Two coils, one inside the other, condense solvent vapour in our rotary evaporator. We need the outer one, 300 a year.

It stands in a glass vessel of 75 mm bore and surrounds the inner coil, which is 38 mm across. Vapour has to reach both. The two together must offer at least 0.12 m² of surface, and the inner one gives 0.046.

Coolant enters at the bottom from a glass tube of 9 mm outside and 6 mm bore, and leaves at the top into one of 8 mm outside and 6 mm bore. Both joints are permanent, lie 28 mm from the common axis and point along the tangent. The upper one is 214.5 mm higher and on the opposite side; seen from above, the coolant climbs anticlockwise.

Inside there is coolant at up to 1 bar above the atmosphere, outside there is vacuum with ethanol, hexane or toluene vapour. The finished condenser is autoclaved at 121 °C.

At least 0.12 - 0.046 = 0.074 m² is wanted from this coil. It is wound hot from borosilicate tube, which fuses to its neighbours and stands solvents and autoclave.

The tube is 8 mm outside with 1 mm of wall, so its 6 mm bore runs on evenly through both joints. Coolant and vacuum together load it with 0.2 x 3 / 1 = 0.6 MPa, which is very little. On a 28 mm radius the coil leaves 5.5 mm to the vessel and 5 mm to the inner coil for vapour to pass.

Ends on opposite sides call for a whole number of turns and a half. At 19.5 turns the tube is 19.5 x 176.3 mm = 3.44 m long and has π x 8 mm x 3.44 m = 0.086 m² of surface; 16.5 turns would give 0.073 and fall short. The pitch is then 214.5 / 19.5 = 11 mm, which leaves gaps of 3 mm between turns, open to the vapour.

CAD program (CadQuery, mm):

```python
"""Outer coil."""

import cadquery as cq

COIL_RS = (28, 15)
COIL_D = 8
COIL_WALL = 1
COIL_PITCH = 11
COIL_TURNS = 19.5
radius = COIL_RS[0]
pitch = COIL_PITCH
turns = COIL_TURNS
d = COIL_D
bore = COIL_D - 2 * COIL_WALL

half = (
    cq.Workplane("XZ", origin=(radius, 0, 0))
    .circle(d / 2)
    .circle(bore / 2)
    .sweep(cq.Wire.makeHelix(pitch, pitch * 0.5, radius), isFrenet=True, clean=False)
    .solids()
    .val()
)
count = int(turns * 2)
first, *rest = [
    half.moved(cq.Location((0, 0, k * pitch / 2), (0, 0, 1), 180 * k))
    for k in range(count)
]

result = cq.Workplane(obj=first.fuse(*rest, glue=True, tol=1e-3))
```
